A sliding hub on a painted 38 mm mast tube, 38.14 mm over the coat, is clamped by a bolt that presses on a curved steel plate, and this part keeps that plate off the paint. The plate is 2 mm thick, 16.6 mm high and spans 93 degrees at an inside radius of 19.8 mm. Measured from the bolt's axis, the hub offers a seat from 9.5 mm below to 10 mm above, 35.4 mm wide, with its back wall 22 mm from the tube's axis, entered from the bore between two ribs that stand 32 mm apart; the part must stay in there when the mast is out, carry the plate, and take 2,000 N in a hard turn, outdoors. 50,000 stands are made a year, with one such part in each.

The pad is a thin shoe of PA6, made in a two-part mould, with a recess in its back for the plate. Its hollow has a radius of 19.2 mm, to suit the coated tube with a little to spare.

Between plate and tube the face is only 0.6 mm thick, which lets the steel do the spreading: 2,000 N over 28.7 × 16.6 mm is about 4 MPa. Round the plate stands a frame, about 1 mm thick above and below and 2 mm at the ends, which locates it with 0.2 mm of play a side.

The pad spans 106 degrees, so its back is 34.8 mm across. That is wider than the 32 mm between the ribs: it goes in one end first, springs, and is then held. At 19 mm high it has 0.5 mm of room in the seat. Pad and plate together are 2.6 mm thick, so they can sink back to the wall when the bolt is slack.

The part in FreeCAD (millimetres):

```python
"""Pressure pad."""

import FreeCAD as App
import Part
from FreeCAD import Vector
from math import degrees

PLATE_T, PLATE_H, PLATE_ARC, PLATE_GAP = 2, 16.6, 93, 0.2  # thrust plate, and its play a side in the pad
PAD_FACE = 0.6
PAD_H = 19
PAD_ARC = 106
PAD_LEAD = 0.5
PAD_LEAN = 0.1
PAD_T = PAD_FACE + PLATE_T
PAD_R = 19.2  # its hollow suits the coated tube at its largest
PLATE_R, PAD_BACK = PAD_R + PAD_FACE, PAD_R + PAD_T


def sector(arc, *profile):
    """A (radius, height) profile revolved about Z through an arc, which is centred on -X."""
    points = [Vector(r, 0, z) for r, z in profile]
    face = Part.Face(Part.makePolygon(points + points[:1]))
    solid = face.revolve(Vector(0, 0, 0), Vector(0, 0, 1), arc)
    return solid.rotated(Vector(0, 0, 0), Vector(0, 0, 1), 180 - arc / 2)


def plate_recess():
    half, arc = PLATE_H / 2 + PLATE_GAP, PLATE_ARC + 2 * degrees(PLATE_GAP / PLATE_R)
    return sector(arc, (PLATE_R, -half), (PAD_BACK, -half - PAD_LEAN), (PAD_BACK, half + PAD_LEAN), (PLATE_R, half))


# A springy shoe that keeps steel off the tube's coat, with lead-in edges and a recess for the thrust plate
edge = PAD_H / 2 - PAD_LEAN
pad = sector(
    PAD_ARC,
    (PAD_R, PAD_LEAD - edge),
    (PAD_R + PAD_LEAD, -edge),
    (PAD_BACK, -PAD_H / 2),
    (PAD_BACK, PAD_H / 2),
    (PAD_R + PAD_LEAD, edge),
    (PAD_R, edge - PAD_LEAD),
).cut(plate_recess())

result = pad
Part.show(result)
```
